We need the left half of an electric airplane's body, 3,000 a year. Positions are millimetres aft of the nose and up from the belly. It joins the right half on the middle plane and a flat frame 20.5 out, whose top is 86.5 up. The wing butts at 34 out, with an 8 mm joiner at (257, 77), a 3.5 mm rod at (301.5, 76.5), a 10.2 x 2.6 connector at (291, 73.5) and a 14 mm wide latch at (275, 81). Nose cover and hatch meet it along a seam through (14, 26), (54, 53.5), (184, 66) and (203, 100). The latch's button rises to 93 up, between 29 and 32.4 out.

Three things sit across the middle plane, half in each pod half: a vent cover on the roof from 198 to 232 aft, 38 mm wide in front and 45.6 behind, on a seat 88.5 up; a 6 x 3 mm magnet for the hatch, its top at (186, 82); and the receiver's 3 mm antenna, 40 mm long, at (199.5, 81), with a 6 mm stem below. The camera cradle reaches back to 33 aft, where it is 34.6 mm wide and stands from 12.3 to 42.6 up.

A 28 mm motor bell turns from 374.5 aft, on an axis 70 up. The motor's round bulkhead, 29 mm across, stands inside the tail on the same axis, from 364.5 to 366 aft. A key must reach clamp screws from below, 7 out, at 290 and 351 aft. The roof at 262 aft shares 24 N with the other half. Cooling air passes through; it is thrown by hand and lands in grass.

A large, light shape that has to take knocks suits moulded bead foam. The mould parts at the glue face, and the main hollows open toward that face with 1.5 degrees of draft.

Seven hollows, and two pockets in the wing root, take out weight. The ribs left between the hollows end 20.5 mm from the middle plane, where they are about 4 to 6.5 mm thick and the frame is glued to them. At its widest the side wall is about 4.5 mm. Where the load sits, the roof is about 8 mm thick in the middle and 6 mm over the frame, and its underside lies only 0.5 mm above the frame's top edges, so a heavy load comes to rest on the frame.

In line with the turning bell, the tail end stops at 373 mm, which leaves 1.5 mm. Two outlets in the belly, each 15 mm long, let cooling air out and also admit the key to the clamp screws. A side inlet brings air in. A step under the wing gives the throwing hand a hold.

The model, in CadQuery:

```python
"""Pod left."""

import math
import cadquery as cq

AXIS_Z = 70  # thrust line and boom
FOAM_DRAFT = 1.5
PLAY = 0.1  # glue gap round what is set in foam
HULL = [(-2, 21, 21, 32, 46, 1, 0.6), (8, 24.5, 16, 30, 53.5, 1, 0.6), (23, 28.5, 11, 29, 62, 1, 0.62), (38, 31, 7.5, 29, 69.5, 1, 0.64),
        (54, 32.5, 4.5, 30, 76, 1, 0.66), (81, 33.5, 2, 32, 84, 1, 0.68), (120, 34.2, 0.3, 35, 89.5, 1, 0.7), (165, 34.5, 0, 38, 92, 1, 0.7),
        (200, 34.5, 0.5, 42, 93, 0.9, 0.7), (240, 34, 2.5, 48, 95.5, 0.6, 0.72), (275, 33, 8, 54, 95.5, 0.35, 0.76),
        (315, 29, 27, 62, 93, 0.1, 0.76), (348, 23.5, 42, 68, 90, 0, 0.66), (381, 18.5, 51.5, 70, 87.5, 0, 0.55)]
SPINE = [(280, 9, 80, 85, 93, 0, 0.55), (315, 9.5, 80, 85, 94.3, 0, 0.55), (348, 8.5, 80, 85, 94, 0, 0.55), (383, 6.5, 80, 85, 93.5, 0, 0.55)]
FAIRING = [(9, 219, 385, 58, 29, 24), (16, 217, 385, 59, 29, 18), (23, 216, 385, 60.5, 27.5, 11), (30, 216, 385, 61.5, 25.5, 6),
           (33.8, 217.5, 385, 62, 23, 4)]
POD_END = [(-2, 373), (16, 373), (37, 379.5), (37, 390), (-2, 390)]  # cut away for the bell: x, y
NOSE_FACE = [(-4, 48), (15, 34.5), (35, 2)]  # an arc
NOSE_SEAM, HATCH_CORNER = (14, 26), (54, 53.5)  # these and the outlines below: y, z
HATCH_FRONT, HATCH_REAR = (28, 78.5), [(184, 66), (203, 100)]
SEAM = 0.3
SIDE_INLET = [(62, 28), (75, 26.5), (88.5, 24), (88.5, 35.5), (75, 33), (62, 31.5)]
BLISTER_Z, BLISTER = 29.8, [(87, 35.4, 7), (110, 35.4, 6.5), (135, 35, 5), (160, 33.6, 3)]  # y, crest, half height
BLISTER_X = 30
GRIP = [(178, 35, 33.5), (240, 31.8, 45), (300, 27.5, 56), (330, 26.5, 61)]  # the step under the wing: y, x, z
CRADLE_Y = (6, 33)
CRADLE_REAR = (17.3, 12.3, 42.6)
NOSE_INLET = (22.5, 24, 42.9)  # half width, bottom, top
VENT_SEAT_Z = 88.5
VENT = [(VENT_SEAT_Z, 198, 232, 19, 22.8), (93.5, 200.5, 231.7, 18, 21.8), (98, 209, 231.3, 17, 19.5),
        (100, 216, 231, 11, 12)]  # z, front, rear, half widths
VENT_SLOT_Y = (202.5, 211)
TROUGH = (10, 254, 93.3)  # behind the vent cover: half width, rear, floor
BAY = [(30, 19.5), (44, 14.3), (62, 12), (100, 11), (215, 11), (262, 17.5), (290, 25.5), (307, 40.5), (307, 83.5), (286, 87), (241, 87),
       (234, 82.5), (204, 82.5), (204, 75), (178, 75), (60, 62), (30, 50)]
POD_HOLLOW = [(45, 26.8, 10.8, 30, 66, 1, 0.66), (90, 28.9, 6.3, 32, 80, 1, 0.68), (165, 30, 4.8, 38, 87, 1, 0.7),
              (200, 29.6, 5.3, 42, 88, 0.9, 0.7), (240, 28, 7.5, 48, 88, 0.9, 0.72), (280, 25.4, 14.3, 54, 88, 0.9, 0.76),
              (315, 23, 32.3, 62, 88, 0.9, 0.76), (348, 19, 47, 68, 86, 0.9, 0.66)]
POD_BAYS = [(53, 92, 48), (96.5, 141, 53), (146, 186, 58), (191, 234, 73), (239, 273, 68), (278, 304, 66),
            (311, 345, 76)]  # hollows between the ribs: front, rear, top
FAIRING_X, FAIRING_POCKETS = 29.5, [[(225, 72.5), (249, 72.5), (249, 84), (238, 83.5), (225, 78)],
                                    [(311, 68.5), (358, 66.8), (358, 70.8), (311, 80)]]
TAIL_CONE = [(300, 19.8), (361, 14.6), (390, 14.6)]  # y, radius
AIR_OUTLETS = [(278, 293, 30), (340, 355, 62)]  # front, rear, top; a key reaches the boom's pinch screws through them
MAGNETS = [(53, 61), (186, 82)]  # y and z where each pair meets
MAGNET_D, MAGNET_H, LEDGE_HALF, LEDGE_H = 6, 3, 7, 6.5
DIPOLE_AT, DIPOLE = (199.5, 81), (3, 40, 6)  # the receiver's antenna, 20 clear of the frame: y, z; diameter, span, stem
INCIDENCE = 0.044  # slope of the flat underside
AIRFOIL_NOSE = [(0.25, 0), (0.12, 0.015), (0.04, 0.06), (0.012, 0.12), (0, 0.24)]  # shares of chord and thickness
AIRFOIL_TOP = [(0.012, 0.4), (0.04, 0.58), (0.1, 0.79), (0.2, 0.96), (0.3, 1), (0.45, 0.93), (0.6, 0.76), (0.8, 0.4), (1, 0)]
SPAR_Y = 257
SPAR_Z = 77.1
JOINER_D = 8
LATCH_Y, LATCH_W, LATCH_Z, LATCH_BUTTON = 275, 14, 81, (29, 32.4, 93)  # button: inner x, outer x, top
LATCH_LEG = 2
LATCH_STOP = 2.2
LATCH_SILL = LATCH_Z - LATCH_STOP - LATCH_LEG
PLUG_Y = 291
PLUG_Z = 73.5
PLUG_SIZE = (10.2, 2.6)
INCIDENCE_Y = 301.5
INCIDENCE_Z = 76.5
INCIDENCE_D = 3.5
SIDE_T = 1
FRAME_IN = 19.5
FRAME_OUT = FRAME_IN + SIDE_T
CHIN_R = 5


def rod(a, b, d, d_end=None):
    start = cq.Vector(*a)
    way = cq.Vector(*b) - start
    if d_end:
        return cq.Solid.makeCone(d / 2, d_end / 2, way.Length, start, way)
    return cq.Solid.makeCylinder(d / 2, way.Length, start, way)


def slope(degrees):
    return math.tan(math.radians(degrees))


def rectangle(u0, u1, v0, v1):
    return [(u0, v0), (u1, v0), (u1, v1), (u0, v1)]


def centred(u, v, length, width):
    return rectangle(u - length / 2, u + length / 2, v - width / 2, v + width / 2)


def grown(outline, by):
    """The outline with each side moved outward."""
    points = [cq.Vector(u, v, 0) for u, v in outline]
    turn = math.copysign(1, sum(a.cross(b).z for a, b in zip(points, points[1:] + points[:1])))
    normals = [(b - a).normalized().cross(cq.Vector(0, 0, turn)) for a, b in zip(points, points[1:] + points[:1])]
    moved = [p + (m + n) * (by / (1 + m.dot(n))) for p, m, n in zip(points, normals[-1:] + normals, normals)]
    return [(p.x, p.y) for p in moved]


def wire(plane, outline, offset=0, radius=0):
    line = cq.Wire.makePolygon([cq.Vector(u, v, 0) for u, v in outline], close=True)
    if radius:
        line = line.fillet2D(radius, line.Vertices())
    return line.moved(cq.Location(cq.Workplane(plane).workplane(offset=offset).plane))


def loft(wires, ruled=False):
    return cq.Workplane(obj=cq.Solid.makeLoft(wires, ruled))


def prism(plane, outline, start, end, draft=0, radius=0):
    """The outline at start, carried along the plane's normal to end; with draft it shrinks on the way."""
    base = wire(plane, outline, start, radius)
    if not draft:
        return cq.Workplane(plane).add(base).toPending().extrude(end - start)
    small = grown(outline, -abs(end - start) * slope(draft))
    return loft([base, wire(plane, small, end, radius)], ruled=True)


def ridged(plane, outline, reach, draft):
    """The outline carried both ways from the plane, shrinking by the draft."""
    small = grown(outline, -reach * slope(draft))
    return loft([wire(plane, small, -reach), wire(plane, outline), wire(plane, small, reach)], ruled=True)


def even(rows, count):
    """Rows at even steps, on curves that pass through the given ones and never overshoot them."""
    steps = [b[0] - a[0] for a, b in zip(rows, rows[1:])]
    rates = [[(v - u) / h for u, v in zip(a, b)] for a, b, h in zip(rows, rows[1:], steps)]
    slopes = [rates[0], *([2 * p * q / (p + q) if p * q > 0 else 0 for p, q in zip(a, b)] for a, b in zip(rates, rates[1:])), rates[-1]]
    out = []
    for i in range(count):
        s, k = i * sum(steps) / (count - 1), 0
        while k < len(steps) - 1 and s > steps[k]:
            s, k = s - steps[k], k + 1
        t, h = s / steps[k], steps[k]
        out.append([(1 + 2 * t) * (1 - t) ** 2 * a + t * (1 - t) ** 2 * h * p + t * t * (3 - 2 * t) * b + t * t * (t - 1) * h * q
                    for a, b, p, q in zip(rows[k], rows[k + 1], slopes[k], slopes[k + 1])])
    return out


def oval(y, half, bottom, mid, top, crisp, belly, sides):
    """A section across a pod-like body: round, or flat-roofed with a crisp shoulder."""
    round_roof, crisp_roof = [(0.33, 1), (0.63, 0.86), (0.86, 0.63), (1, 0.33)], [(0.68, 1), (0.79, 0.99), (0.84, 0.92), (1, 0.55)]
    roof = [(u + crisp * (p - u), v + crisp * (q - v)) for (u, v), (p, q) in zip(round_roof, crisp_roof)]
    lean, edges = slope(FOAM_DRAFT) * half, []
    crown, keel = cq.Vector(0, y, top), cq.Vector(0, y, bottom)
    for s in sides:
        flank = cq.Vector(s * half, y, mid)
        shoulder = [cq.Vector(s * u * half, y, mid + v * (top - mid - lean * u)) for u, v in roof]
        edges.append(cq.Edge.makeBezier([crown, *shoulder, flank]))
        edges.append(cq.Edge.makeBezier([flank, cq.Vector(s * half, y, mid - belly * (mid - bottom)),
                                         cq.Vector(s * belly * half, y, bottom + lean * belly), keel]))
    if len(sides) == 1:
        edges.append(cq.Edge.makeLine(keel, crown))
    return cq.Wire.assembleEdges(edges)


def body(rows, count, sides=(1, -1)):
    return loft([oval(*r, sides) for r in even(rows, count)])


def airfoil(x, le, te, base, thick, land):
    """A flat-bottomed wing section."""
    def at(f, h):
        return cq.Vector(x, le + f * (te - le), base + (1 - f) * (te - le) * INCIDENCE + h)

    points = [at(f, h * thick) for f, h in AIRFOIL_NOSE] + [at(f, h * thick + land * (max(f - 0.3, 0) / 0.7) ** 2) for f, h in AIRFOIL_TOP]
    shape, run = AIRFOIL_NOSE + AIRFOIL_TOP, [0]
    for a, b in zip(shape, shape[1:]):
        run.append(run[-1] + math.hypot(b[0] - a[0], (b[1] - a[1]) / 8) ** 0.8)
    return cq.Wire.assembleEdges([cq.Edge.makeSpline(points, parameters=run), cq.Edge.makeLine(points[-1], at(1, 0)),
                                  cq.Edge.makeLine(at(1, 0), points[0])])


def nose_cut():
    """All that lies ahead of the nose's hooded face."""
    def section(x):
        arc = [cq.Vector(x, y + abs(x) * slope(FOAM_DRAFT) / 2, z) for y, z in NOSE_FACE]
        corner = cq.Vector(x, arc[0].y, arc[2].z)
        return cq.Wire.assembleEdges([cq.Edge.makeThreePointArc(*arc), cq.Edge.makeLine(arc[2], corner), cq.Edge.makeLine(corner, arc[0])])

    return loft([section(x) for x in (-40, 0, 40)], ruled=True)


def hatch_zone(gap=0):
    (y0, z0), (y1, z1) = HATCH_FRONT, HATCH_REAR[1]
    ends = [(y0 - gap, z0), (HATCH_CORNER[0] - gap, HATCH_CORNER[1]), (HATCH_REAR[0][0] + gap, HATCH_REAR[0][1]), (y1 + gap, z1), (y0 - gap, z1)]
    return ridged("YZ", ends, 40, -1)


def nose_zone():
    return [NOSE_SEAM, (HATCH_CORNER[0] - SEAM, HATCH_CORNER[1]), (HATCH_CORNER[0] - SEAM, 90), (-10, 90), (-10, NOSE_SEAM[1])]


def magnet_pocket(y, z, way):
    return rod((0, y, z - way), (0, y, z + way * MAGNET_H), MAGNET_D + 2 * PLAY)


def vent_outline(front, rear, half_front, half_rear, inset=0):
    return grown([(-half_front, front), (half_front, front), (half_rear, rear), (-half_rear, rear)], -inset)


def pod_rooms():
    """What is hollowed out of a pod half from its glue face."""
    half, bottom, top = NOSE_INLET
    (y, z), (d, span, stem) = DIPOLE_AT, DIPOLE
    cone = [(0, TAIL_CONE[0][0]), *[(r, y) for y, r in TAIL_CONE], (0, TAIL_CONE[-1][0])]
    hollow = body(POD_HOLLOW, 22)
    return [prism("YZ", BAY, FRAME_OUT, -1, -FOAM_DRAFT),
            prism("YZ", rectangle(0, CRADLE_Y[1], bottom, top + 8), half, -1, -FOAM_DRAFT),
            prism("XZ", rectangle(-CRADLE_REAR[0] - 0.2, CRADLE_REAR[0] + 0.2, CRADLE_REAR[1] - 0.2, top), 0, -CRADLE_Y[1] - 0.2, radius=CHIN_R),
            *[hollow.intersect(prism("YZ", rectangle(y0, y1, 0, z1), 32, -1, -FOAM_DRAFT)) for y0, y1, z1 in POD_BAYS],
            *[prism("YZ", outline, FAIRING_X, -1, -FOAM_DRAFT, 1.5) for outline in FAIRING_POCKETS],
            cq.Workplane("XY").polyline(cone).close().revolve(360, (0, 0, 0), (0, 1, 0))
            .rotate((0, 0, 0), (0, 1, 0), 180).translate((0, 0, AXIS_Z)),
            *[prism("YZ", rectangle(y0, y1, 5, z1), 9, -1, -FOAM_DRAFT, 3) for y0, y1, z1 in AIR_OUTLETS],
            prism("YZ", rectangle(VENT_SLOT_Y[0] + 2, VENT_SLOT_Y[1] + 8, 78, 96), 14, -1, -FOAM_DRAFT),
            prism("XY", vent_outline(VENT[0][1] - 8, *VENT[0][2:], -0.2), VENT_SEAT_Z, 105, radius=4),
            prism("XY", rectangle(-TROUGH[0], TROUGH[0], VENT[0][2] - 8, TROUGH[1]), TROUGH[2], 105, radius=3),
            rod((span / 2 + 0.5, y, z), (-1, y, z), d + PLAY, d + 0.6), rod((0, y, z), (0, y, z - stem - 2), d + PLAY),
            prism("XY", POD_END, 40, 100),
            magnet_pocket(*MAGNETS[1], -1)]


def make_pod_left():
    y, z = MAGNETS[1]
    arm_room = rectangle(LATCH_Y - LATCH_W / 2 - 0.5, LATCH_Y + LATCH_W / 2 + 0.5, LATCH_SILL, LATCH_Z + 3.3)
    button_room = rectangle(LATCH_Y - LATCH_W / 2 - 0.7, LATCH_Y + LATCH_W / 2 + 0.7, LATCH_Z - 1, 100)
    socket_room = grown(centred(PLUG_Y, PLUG_Z, *PLUG_SIZE), -0.05)
    blister = loft([cq.Wire.makeEllipse(crest - BLISTER_X, high, cq.Vector(BLISTER_X, at, BLISTER_Z), cq.Vector(0, 1, 0), cq.Vector(1, 0, 0))
                    for at, crest, high in BLISTER])
    grip = loft([wire("XZ", [(x + 1, 5), (x, step - 1.5), (x + 9, step + 3), (x + 9, 5)], -at) for at, x, step in GRIP])
    pod = (
        body(HULL, 30, (1,))
        .union(body(SPINE, 6, (1,)))
        .union(blister)
        .cut(grip)
        .union(loft([airfoil(*r) for r in FAIRING]))
        .cut(nose_cut())
        .cut(ridged("YZ", nose_zone(), 40, -1))
        .cut(hatch_zone(SEAM))
        .union(prism("YZ", rectangle(y - LEDGE_HALF, y + 14, z - LEDGE_H, z), 0, LEDGE_HALF, FOAM_DRAFT))
    )
    for room in pod_rooms():
        pod = pod.cut(room)
    for outline, x in ((SIDE_INLET, FRAME_IN), (arm_room, FRAME_IN), (button_room, LATCH_BUTTON[0] - 0.7)):
        pod = pod.cut(prism("YZ", outline, x, 40, -1))
    pod = pod.cut(prism("YZ", socket_room, FRAME_IN, 40, -0.6))
    for at, high, d in ((SPAR_Y, SPAR_Z, JOINER_D), (INCIDENCE_Y, INCIDENCE_Z, INCIDENCE_D)):
        pod = pod.cut(rod((FRAME_IN, at, high), (40, at, high), d + 2 * PLAY, d + 0.9))
    return pod


result = make_pod_left()
```
